This part swings a work nest over by 180°. Datum: the flip axis; x to the tip, z up, part level, mm.
- Shaft: 30 diameter, gripped by two locking bushes, 55 outside, 32 long, their screws facing each other. Each bush carries 500 N m at the catalogue's screw torque.
- Spacers meet its sides at y ±105. The stand's floor is 61 below the axis.
- Nest: 138×150, centred at x 177.5, underside at z -15. From that centre, M4 screws at x ±62.5, y ±20, ±60; 5 mm dowels at x ±62.5, y 0. Its 105×130 chamber needs a 2 mm O-ring and a G1/8 vacuum port from below.
- Clamp for the vacuum tube: M4 screw from below at x 120, y -47.
- Striker: 55×35×10, ends at x 370, lower face at z -35; M5 screws at x 326, 344, y ±10; 6 mm dowel at x 355.
- Stops: x 349, y 35, z -35; turned over, x 359, y ±95, z -15, with a damper midway between them.

Swing radius under 374. Load: 1 kg of work, 35 N m. Yearly: 20.

The drive lifts this part at every turn, so it is milled from 6061 in one piece. The plate is 20 mm thick and 210 mm wide, and ends at 370 mm. Its corner sweeps 372 mm, inside the limit.

Two lugs, 40 mm thick and 70 mm high, hold the bushes and leave 7.5 mm of wall round each 55 mm seat. The bushes' screws must get only half the catalogue's torque: each bush then still carries 250 N m, far over the 35 N m of load, and puts about 110 MPa into that wall. Full torque would double this and bring the wall to about the yield of 6061-T6. The lugs' corners sweep 49.5 mm, clear of the stand's floor. A notch 130 mm wide between the lugs lets a key reach the bushes' screws.

Eight 45 mm holes, placed clear of nest, striker and stops, take out 0.69 kg and save 1.4 N m of gravity torque. The O-ring lies in a groove 1.5 mm deep, which squeezes it by 0.5 mm. The striker sits in a 10 mm pocket, flush with the back.

Underside and outline are milled first, then the face with lugs and groove, then each lug's profile and seat from its side. The plate is anodised.

CAD program (CadQuery, mm):

```python
"""Flip plate."""

import cadquery as cq

M4_PITCH = 0.7
M5_CLEARANCE, M5_COUNTERBORE, M5_COUNTERBORE_DEPTH = 5.5, 9.5, 5.4  # ISO 4762, ISO 273
PORT_D = 9.728
RUN_OUT = 2  # pitches of core hole under a blind thread
REAM_STOCK, REAM_RUN_OUT = 0.2, 0.5  # a reamed hole's drill is so much smaller, and goes so much deeper
LEAD_IN, DOWEL_LEAD_IN, CORNER = 0.5, 0.3, 2
PRESS = 0.02  # a dowel's hole is reamed so much under size in the piece that keeps it, and H7 in the other
DOWEL_D = 6
SMALL_DOWEL_D = 5
SMALL_DOWEL_DEPTH = 6.5
SMALL_TAP = 12
CLAMP_PITCH = 18
CLAMP_TAP = 10


def grid(xs, ys):
    return [(x, y) for x in xs for y in ys]


def pair(pitch, middle=0):
    return (middle - pitch / 2, middle + pitch / 2)


BUSH_D = 55
PLATE_W, PLATE_T, PLATE_TIP = 210, 20, 370
LUG, LUG_W, LUG_CHAMFER, LUG_BACK_CHAMFER, LUG_FILLET = 70, 40, 15, 10, 6
PLATE_BACK = -LUG / 2
PLATE_FACE = PLATE_BACK + PLATE_T
NOTCH_X, NOTCH_R = 49, 6.5
LIGHTENING_D = 45
LIGHTENING = grid((85, 270), (-60, 0, 60)) + grid((325,), pair(120))
STRIKER_L, STRIKER_W, STRIKER_T, STRIKER_R, STRIKER_PLAY = 55, 35, 10, 7, 0.2
STRIKER_BOLTS, STRIKER_DOWEL = grid(pair(18, 335), pair(20)), (355, 0)
NEST_X = 177.5
NEST_BOLTS, NEST_DOWELS = grid(pair(125, NEST_X), (-60, -20, 20, 60)), grid(pair(125, NEST_X), (0,))
SEAL_L = 111.5
SEAL_W = 136.5
SEAL_R = 7
SEAL_GROOVE_W = 2.6
SEAL_GROOVE_DEPTH = 1.5
VACUUM_PORT = (150, -56)
TUBE_CLAMP = (VACUUM_PORT[0] - 30, VACUUM_PORT[1] + CLAMP_PITCH / 2)

half, gap = LUG / 2, PLATE_W / 2 - LUG_W
plate = (
    cq.Workplane("XZ")
    .polyline([(-half, PLATE_BACK), (PLATE_TIP, PLATE_BACK), (PLATE_TIP, PLATE_FACE), (half, PLATE_FACE),
               (half, half - LUG_CHAMFER), (half - LUG_CHAMFER, half), (LUG_BACK_CHAMFER - half, half), (-half, half - LUG_BACK_CHAMFER)])
    .close()
    .extrude(PLATE_W / 2, both=True)
    .edges(cq.selectors.NearestToPointSelector((half, 0, PLATE_FACE)))
    .fillet(LUG_FILLET)
    .edges(">X and |Z")
    .chamfer(CORNER)
)

notch = (
    cq.Workplane("XY", origin=(-half, 0, 0))
    .box(half + NOTCH_X, 2 * gap, LUG, centered=(False, True, True))
    .edges(">X and |Z")
    .fillet(NOTCH_R)
)
pocket = (
    cq.Workplane("XY", origin=(PLATE_TIP - STRIKER_L - STRIKER_PLAY, 0, PLATE_BACK))
    .box(STRIKER_L + STRIKER_PLAY, STRIKER_W + 2 * STRIKER_PLAY, STRIKER_T, centered=(False, True, False))
    .edges("<X and |Z")
    .fillet(STRIKER_R)
)


def seal_outline(offset):
    """A block as deep as the seal groove, its outline offset from the seal's centre line."""
    return (
        cq.Workplane("XY", origin=(NEST_X, 0, PLATE_FACE))
        .rect(SEAL_L - 2 * SEAL_R, SEAL_W - 2 * SEAL_R)
        .offset2D(SEAL_R + offset)
        .extrude(-SEAL_GROOVE_DEPTH)
    )


groove = seal_outline(SEAL_GROOVE_W / 2).cut(seal_outline(-SEAL_GROOVE_W / 2))
plate = plate.cut(notch).cut(pocket).cut(groove)

# Seats 55 H7 for the locking bushes
plate = (
    plate.cut(cq.Workplane("XZ").circle(BUSH_D / 2).extrude(PLATE_W / 2, both=True))
    .faces("<Y or >Y")
    .edges(cq.selectors.RadiusNthSelector(-1))
    .chamfer(LEAD_IN)
)

# Holes from the face
dowel_hole, small_dowel_hole = DOWEL_D - PRESS, SMALL_DOWEL_D - PRESS
plate = (
    plate.copyWorkplane(cq.Workplane("XY", origin=(0, 0, PLATE_FACE)))
    .pushPoints(LIGHTENING)
    .hole(LIGHTENING_D)
    .pushPoints(STRIKER_BOLTS)
    .cboreHole(M5_CLEARANCE, M5_COUNTERBORE, M5_COUNTERBORE_DEPTH)
    .pushPoints([STRIKER_DOWEL])
    .cskHole(dowel_hole, dowel_hole + 2 * DOWEL_LEAD_IN, 90)
    .pushPoints(NEST_BOLTS)
    .hole(4, SMALL_TAP)
    .pushPoints(NEST_BOLTS)
    .hole(4 - M4_PITCH, SMALL_TAP + RUN_OUT * M4_PITCH)
    .pushPoints(NEST_DOWELS)
    .cskHole(small_dowel_hole, small_dowel_hole + 2 * DOWEL_LEAD_IN, 90, SMALL_DOWEL_DEPTH)
    .pushPoints(NEST_DOWELS)
    .hole(SMALL_DOWEL_D - PRESS - REAM_STOCK, SMALL_DOWEL_DEPTH + REAM_RUN_OUT)
    .pushPoints([VACUUM_PORT])
    .hole(PORT_D)
)

# Tube clamp's thread, from the back
plate = (
    plate.copyWorkplane(cq.Workplane("XY", origin=(0, 0, PLATE_BACK)))
    .pushPoints([TUBE_CLAMP])
    .circle(4 / 2)
    .cutBlind(CLAMP_TAP)
    .pushPoints([TUBE_CLAMP])
    .circle((4 - M4_PITCH) / 2)
    .cutBlind(CLAMP_TAP + RUN_OUT * M4_PITCH)
)

result = plate
```
